For transport, a drone's folded arm, a 30 mm carbon tube with about 1 kg on it, must be held by hand-operated means on the neighbouring hinge. The holder swings on a vertical M3 bolt through a fixed lug 16 mm high and 8 mm wide, with two ribs round it that reach 4.8 mm from the bolt's axis on the side away from the hinge. The tube's axis lies level, 50.5 mm from the bolt and at the lug's mid-height. The arm should snap in and pull out by hand, thousands of times, without marking the tube. In flight the holder swings back and lies beside the hinge, whose side is 9.5 mm from the bolt's axis; it must stay there by friction. It lives outdoors in dust and spray. The yearly quantity is 12,000.

A snap fit needs a material that bends often without cracking, so this is plain PA6 rather than a glass-filled grade. The jaw's bore is 30.2 mm and its mouth 27 mm, so each jaw gives way by 1.5 mm as the tube passes. The jaws are 3.9 mm thick, for which I estimate 24 MPa at full opening. The mouth flares outward to guide the tube in.

A fork straddles the lug with no clearance above or below it. That alone presses on nothing, and moulding scatter or wear can leave a gap, so the bolt has a locking nut, tightened until the fork pinches the lug and the clip turns stiffly. This rub holds the clip where it is left. The bolt's head sinks into a round recess and the nut into a hexagonal one that stops it turning.

The clip is 9 mm thick, so it reaches only 4.5 mm toward the hinge and lies flat beside it. Solid nylon of that thickness would cool slowly and sink, so both faces are pocketed 3 mm deep. This leaves a 3 mm web with 1.4 mm ribs. It is injection moulded, with core pins for the fork's holes.

The model, in FreeCAD:

```python
"""Arm clip."""

import math
import FreeCAD as App
import Part
from FreeCAD import Vector

Y = Vector(0, 1, 0)
Z = Vector(0, 0, 1)
DRAFT = 1
SLOPE = math.tan(math.radians(DRAFT))
TUBE_D = 30
CLIP_REACH = 50.5
CLIP_T = 9
CLIP_LUG, CLIP_FORK, CLIP_HEAD, CLIP_WAIST, CLIP_MOUTH, CLIP_JAW = 8, 15.5, 12.5, 12.5, 27, 19


def hexagon(r, z):
    angles = [math.radians(60 * k) for k in range(6)]
    return [Vector(r * math.cos(a), r * math.sin(a), z) for a in angles]


def prism(low, high):
    """A drafted prism between two outlines."""
    sides = [[low[k - 1], low[k], high[k], high[k - 1]] for k in range(len(low))]
    faces = [Part.Face(Part.makePolygon(corners + corners[:1])) for corners in [low, *sides, high]]
    return Part.Solid(Part.Shell(faces))


def block(x0, x1, y0, y1, z0, z1):
    return Part.makeBox(x1 - x0, y1 - y0, z1 - z0, Vector(x0, y0, z0))


def boss(tip, way, length, d):
    """A drafted post, from its tip toward its root."""
    return Part.makeCone(d / 2, d / 2 + length * SLOPE, length, tip, way)


half = CLIP_T / 2
mouth = math.sqrt((TUBE_D / 2) ** 2 - (CLIP_MOUTH / 2) ** 2)


def slab(upper):
    """A plate of the full thickness, its outline symmetric about the X axis."""
    points = [(x, -z) for x, z in upper] + upper[::-1]
    corners = [Vector(x, -half, z) for x, z in points]
    return Part.Face(Part.makePolygon(corners + corners[:1])).extrude(Y * CLIP_T)


def disc(r):
    """A disc of the full thickness, centred on the jaw."""
    return Part.makeCylinder(r, CLIP_T, Vector(CLIP_REACH, -half, 0), Y)


clip = slab([(0, CLIP_FORK), (7, CLIP_FORK), (17, CLIP_WAIST), (25, CLIP_WAIST), (CLIP_REACH - 6, CLIP_JAW - 1.2)])
clip = clip.fuse([
    disc(CLIP_JAW),
    block(CLIP_REACH, CLIP_REACH + 15, -half, half, -CLIP_JAW + 1, CLIP_JAW - 1),
])
clip = clip.cut([
    disc(TUBE_D / 2 + 0.1),
    slab([(CLIP_REACH, CLIP_MOUTH / 2), (CLIP_REACH + mouth + 1.5, CLIP_MOUTH / 2), (CLIP_REACH + 22, CLIP_JAW)]),
]).removeSplitter()
clip = clip.fuse(Part.makeCylinder(half, 2 * CLIP_FORK, Vector(0, 0, -CLIP_FORK))).removeSplitter()
clip = clip.cut([
    block(-half, half + 0.6, -half, half, -CLIP_LUG, CLIP_LUG),
    Part.makeCylinder(1.6, 2 * CLIP_FORK, Vector(0, 0, -CLIP_FORK)),
    boss(Vector(0, 0, CLIP_HEAD), Z, 4, 5.8),
])
clip = clip.cut(prism(hexagon(3.25 + 0.05 / math.cos(math.radians(30)), -CLIP_FORK), hexagon(3.25, -CLIP_HEAD)))

# A web of rings and spokes on both faces
web = [block(0, CLIP_REACH, 3 - half, half - 3, -CLIP_JAW, CLIP_JAW), disc(TUBE_D / 2 + 2.5)]
for radius in (22.5, 29):
    web.append(disc(radius + 0.7).cut(disc(radius - 0.7)))
web.append(block(14 - 0.7, 14 + 0.7, -half, half, -CLIP_JAW, CLIP_JAW))
for z in (5.6, 0, -5.6):
    web.append(block(0, CLIP_REACH, -half, half, z - 0.7, z + 0.7))
pockets = slab([(6.8, CLIP_FORK - 2), (17, CLIP_WAIST - 1.8), (25, CLIP_WAIST - 1.8), (CLIP_REACH - 8, CLIP_JAW - 3.8)])
pockets = pockets.cut(web)

result = clip.cut(pockets).removeSplitter()
Part.show(result)
```
